- Where it works: on a robot's 55 mm roll shaft, between the rear bearing's inner ring and the collar of a gear ring.
- Job: its thickness sets the preload of the two roll bearings, and is chosen for each arm at assembly.
- The bearing's inner ring is 55 mm inside and about 63 mm outside. The outer ring begins just beyond and must not be touched.
- The gear's collar is 62 mm across.
- The middle of the range of gaps is 0.5 mm. The gear's key begins 0.5 mm past the gap.
- A locknut clamps the row with about 30 kN. All these parts turn together, in grease.
- One per arm, 1,500 arms a year, in several thicknesses.

Thickness is the one size that matters here, and it has to stay constant under 30 kN. Hard spring-steel strip comes rolled to close thickness in fine steps, so each size is simply cut from its own strip.

The ring is 62 mm outside, the same as the gear's collar, and so stays clear of the bearing's outer ring. Its 55.2 mm bore slides over the shaft with 0.1 mm of play all round. The face between them is 626 mm², so the clamping pressure is 48 MPa, far below what hard steel bears.

A plain ring will do, without a notch, because the key begins beyond it. Laser cutting needs no die for the different thicknesses. The rings are then tumbled, as a burr would hold the faces apart and falsify the preload. The middle size is 0.5 mm.

CAD program (CadQuery, mm):

```python
"""Spindle shim."""

import cadquery as cq

SHIM_T = 0.5

# sets the bearings' preload
result = cq.Workplane("XY").circle(62 / 2).circle(55.2 / 2).extrude(SHIM_T)
```
